Please design the bladed wheel for a cabinet fan: 550 m³/h against about 90 Pa at 2,600 rpm, turning clockwise seen from the inlet. Use the rotor's front face as datum and measure rearward. The external rotor is 92 mm across and 42.5 mm long, with four M4 threads on a 58 mm circle; it sheds much of 45 W and needs air. A separate outer cone will be welded on: its inside runs from radius 84 at 4 mm to radius 98 at 32 mm. Fixed struts begin at 48 mm out to radius 84, then slope forward to 36.5 mm at the duct's wall, radius 105. Screw heads and washers, 4.1 mm together and 12 mm across, must not stand further forward than −7 mm. The rotor is balanced with the wheel on. Air temperature up to 55 °C; 60,000 a year.

Ninety pascals from a short wheel round a fat rotor suggests diagonal flow. The hub widens from radius 50.5 to 72 mm, so the air gains pressure from the growing radius as well as from the blades.

PA6-GF30 V0 is moulded with a straight pull. Seven blades wrap 38° each, 266° in total, so none covers the next, and the hub's cone is left open behind each blade. That lets the mould halves shut between the blades and lets air wash the rotor. The blades are twisted: where the air enters they stand at about 42° at the root and 23° at the tip, because the tip moves faster.

Two crossed bars, 2.5 mm thick, bolt to the rotor and leave its nose bare between them. With the screws on top, the front stands at −6.6 mm. Twelve short ribs grip the rotor by 0.1 mm to centre the wheel; the screws bite first and draw it on. The rear edge ends at 43.5 mm, 4.5 mm before the struts.

CAD program (CadQuery, mm):

```python
"""Impeller. A mixed-flow wheel with twisted blades. The hub's cone is open behind each, and air passes along the rotor and its bare nose.

z runs rearward, with the rotor's front face at z = 18 (ROTOR_Z): take 18 off for distances from that face.
"""

import cadquery as cq
from math import cos, radians, sin

DRAFT = 0.6
PLATE_T = 2.5
DUCT_R = 105
MOTOR_PCD = 58
WASHER_D = 12
ROTOR_D = 92
ROTOR_Z = 18
BLADES = 7
WRAP = 38
SLEEVE_R = 47.8
GRIP = 0.1
ROOT, TIP = (cq.Vector(50.5, 24), cq.Vector(72, 60)), (cq.Vector(84, 22), cq.Vector(98, 50))  # (r, z) of a blade's leading and trailing edge
CAMBER = [(0, 1.3), (0.26, 2.9), (0.59, 2.7), (1, 1.3)]  # (share of the way back, thickness along z) at even steps of its wrap


def polar(r, angle):
    return r * cos(radians(angle)), r * sin(radians(angle))


MOTOR_HOLES = [polar(MOTOR_PCD / 2, 45 + 90 * k) for k in range(4)]  # for the M4 screws into the rotor


def turned(points, arc=360):
    """An (r, z) section revolved about z."""
    return cq.Workplane("XZ").polyline(points).close().revolve(arc, (0, 0, 0), (0, 1, 0))


def blade_line(share, shift, past_tip=0):
    """The (r, z) of a blade's span at this share of the way back, shifted in z, and drawn on through the hub."""
    root, tip = (lead + (trail - lead) * (share + shift / (trail - lead).y) for lead, trail in (ROOT, TIP))
    return [(p.x, p.y) for p in (root - (tip - root) * 0.15, tip + (tip - root) * past_tip)]


def twisted(sections, start=0, end=WRAP):
    """A body through (r, z) sections at even steps from one angle to another, against the wheel's turning."""
    wires = []
    for k, points in enumerate(sections):
        angle = -start - (end - start) * k / (len(sections) - 1)
        wires.append(cq.Wire.makePolygon([cq.Vector(*polar(r, angle), z) for r, z in points], close=True))
    return cq.Workplane(obj=cq.Solid.makeLoft(wires))


def before_blade():
    """All that lies in front of a blade's back, and of the slope from there to the next blade."""
    lines = [blade_line(share, t / 2 - 0.2, 0.15) for share, t in CAMBER]
    sections = [[root, tip, (200, tip[1]), (200, -30), (30, -30), (30, root[1])] for root, tip in lines]
    return [twisted(sections), twisted([sections[-1], sections[0]], WRAP, 360 / BLADES)]


cap = ROTOR_Z - PLATE_T
r0, z0, _ = ROOT[0].toTuple()
r1, z1, _ = (ROOT[0] + (ROOT[1] - ROOT[0]) * 1.1).toTuple()
inside = [(r1 - 2.7, z1), (r0 - 2.7, z0)]
passage = turned([(r0 - 2.7, cap), (DUCT_R, cap), (DUCT_R, z1), *inside])
blade = twisted([blade_line(share, -t / 2) + blade_line(share, t / 2)[::-1] for share, t in CAMBER]).intersect(passage)
hub = turned([(r0, z0), (r1, z1), *inside])
sector = blade.union(cq.Workplane().newObject([hub.intersect(room).val() for room in before_blade()]))
rib = turned([(ROTOR_D / 2 - GRIP, cap), (SLEEVE_R + 1, cap), (SLEEVE_R + 1, z0 - 1), (SLEEVE_R - 0.8, z0 - 1), (ROTOR_D / 2 - GRIP, z0 - 3)], 2.5)
spoke = cq.Workplane("XY", origin=(0, 0, cap)).rect(2 * SLEEVE_R + 1, WASHER_D + 3).extrude(PLATE_T, taper=DRAFT)

impeller = (
    turned([(SLEEVE_R - 0.1, cap), (r0 - 1.2, cap), (r0 - 0.2, cap + 1.5), (r0, z0), (r0 - 0.5, z0 + 1.5), (SLEEVE_R + 0.1, z0 + 1.5)])
    .union(spoke.rotate((0, 0, 0), (0, 0, 1), -45))
    .union(spoke.rotate((0, 0, 0), (0, 0, 1), 45))
    .cut(cq.Workplane("XY").pushPoints(MOTOR_HOLES).circle(2.25).extrude(2 * ROTOR_Z))
    .union(cq.Workplane("XY").polarArray(0, 0, 360, BLADES).eachpoint(lambda loc: sector.val().moved(loc)))
    # short ribs centre it; the screws bite first and draw it onto them
    .union(cq.Workplane("XY").polarArray(0, -1.25, 360, 12).eachpoint(lambda loc: rib.val().moved(loc)))
)

result = impeller
```
